When no stand rod is fitted, the rod's socket on a laboratory hotplate must be closed against spills. This part closes it.

Heights are from the socket's mouth, on the socket's axis.

- The socket is a blind M10 × 1.5 thread, 15 mm deep and 8.5 mm across its crests. Its mouth lies in a flat round pad 16 mm across.
- Staff push the part in by hand and pull it out with a gloved fingertip, without a tool. It must not need turning or aligning.
- A heat shield's edge passes 17 mm from the axis. The hotplate's rim, at up to 340 °C, begins 20 mm from the axis and 22 mm up.
- It is splashed with water and wiped with 70% ethanol.
- Yearly need: 10,000.

A push fit in a thread calls for something soft, and the hot rim close by calls for something that stays soft when warm. Silicone does both; it stands about 200 °C.

The stem is 10.2 mm across and the thread's crests leave 8.5 mm, so they squeeze it by a sixth. A solid stem would resist this strongly, because rubber hardly changes volume. A bore of 5.6 to 6 mm lets the wall give inward. The stem tapers to 8 mm at its tip, which enters the crests freely.

An 11 mm neck covers the thread's 10 mm mouth. The head above it is 14 mm across, which leaves a groove 1.5 mm high and deep for a fingertip. I expect a pull of 8 to 14 N, still to be tested. The top falls slightly from its middle, so drips run off.

Every outside diameter shrinks below the head, so a mould that parts there releases the cap.

CAD program (build123d, mm):

```python
"""Socket cap."""

from build123d import *

CAP_D, CAP_H, CAP_STEM = 14, 4, 7
CAP_NECK_D, CAP_NECK_H = 11, 1.5  # a fingertip hooks under the head

with BuildPart() as cap:
    with BuildSketch(Plane.XZ) as section:  # the crests of the M10 thread squeeze the hollow stem by a sixth
        Polygon((0, CAP_H), (0, 0), (2.8, 0), (3, -CAP_STEM), (4, -CAP_STEM), (5.1, 1.5 - CAP_STEM), (5.1, 0),
                (CAP_NECK_D / 2, 0), (CAP_NECK_D / 2, CAP_NECK_H), (CAP_D / 2, CAP_NECK_H), (CAP_D / 2, CAP_H - 0.5), align=None)
        fillet(section.vertices().group_by(Axis.X)[-1].sort_by(Axis.Y)[-1], 1.2)
    revolve(axis=Axis.Z)

result = cap.part
```
